Five small air cylinders stand upright in a robot's hand and push up the tails of its fingers. One part holds them and joins the hand to its bracket.

Datum: the middle cylinder's axis, at the part's underside. The cylinders stand in a row across the hand at 23.5 mm pitch. Each has an M12 × 1 nose 15 mm long above a 14 mm hexagon that seats on the underside. The rods' heads come down to 16 mm above the datum.

The bracket's floor lies under the part, from 12.5 mm behind the row backward. Its M4 slots are 22 mm behind the row, 18 mm either side, and let the hand slide ±4 mm. Bracket cheeks stand 33 mm behind the row. Side plates close both ends, 117.5 mm apart, with M3 holes 11 and 22 mm behind the row, 7 mm up.

Each cylinder pushes 20 N. Six a year.

The five rods must meet five fingers at exact pitch, so all the cylinder threads are cut in one set-up on the mill. Aluminium 6061-T6 machines quickly and keeps weight off the end of the arm.

The block is 117.5 mm wide, 36 mm long and 14 mm high. That height gives the 15 mm noses nearly full thread and stays 2 mm under the rod heads. It reaches 9 mm ahead of the row, which leaves 3 mm of wall in front of each thread, and 27 mm behind it. Slid fully back, it still clears the bracket's cheeks by 2 mm.

Two M4 threads run right through at the bracket's slots, so the hand is clamped from below. Each end has two M3 threads, 6 mm deep, for a side plate. They lie behind the outer cylinders and don't break into their threads. All faces are flat, and the underside seats both hexagons and bracket.

The part in FreeCAD (millimetres):

```python
"""Cylinder block. The brief's datum lies at (-64, 0, -30); ahead is -x, and z is up."""

import FreeCAD as App
import Part
from FreeCAD import Vector

SIDES = (-1, 1)  # left, right
Y = Vector(0, 1, 0)
Z = Vector(0, 0, 1)
PITCH = {3: 0.5}

KEY_PITCH = 23.5
FINGER_YS = [k * KEY_PITCH for k in range(-2, 3)]
HAND_FLOOR, HAND_W = -30, 5 * KEY_PITCH
BLOCK_X, BLOCK_L, BLOCK_H, BLOCK_SCREWS = -55, 36, 14, [(-42, s * 18) for s in SIDES]
CYLINDER_X = -64
CYLINDER_NOSE = 12
CHEEK_SCREWS = [(BLOCK_X + 7.5 + k * 5.5, HAND_FLOOR + BLOCK_H / 2) for k in SIDES]


def tapped(at, d, depth, way, through=True):
    """The cutters of a hole from at along way. A blind one ends in the drill's point."""
    cutters = [Part.makeCylinder(d / 2, depth, at, way)]
    if not through:
        r = (d - PITCH[d]) / 2
        drill_depth = depth + 3 * PITCH[d]
        cutters.append(Part.makeCylinder(r, drill_depth, at, way))
        cutters.append(Part.makeCone(r, 0, 0.6 * r, at + way * drill_depth, way))
    return cutters


holes = []
for y in FINGER_YS:
    holes += tapped(Vector(CYLINDER_X, y, HAND_FLOOR), CYLINDER_NOSE, BLOCK_H, Z)
for x, y in BLOCK_SCREWS:
    holes += tapped(Vector(x, y, HAND_FLOOR), 4, BLOCK_H, Z)
for s in SIDES:
    for x, z in CHEEK_SCREWS:
        holes += tapped(Vector(x, s * HAND_W / 2, z), 3, 6, Y * -s, False)

bar = Part.makeBox(BLOCK_L, HAND_W, BLOCK_H, Vector(BLOCK_X - BLOCK_L / 2, -HAND_W / 2, HAND_FLOOR))
for hole in holes:
    bar = bar.cut(hole)

result = bar
Part.show(result)
```
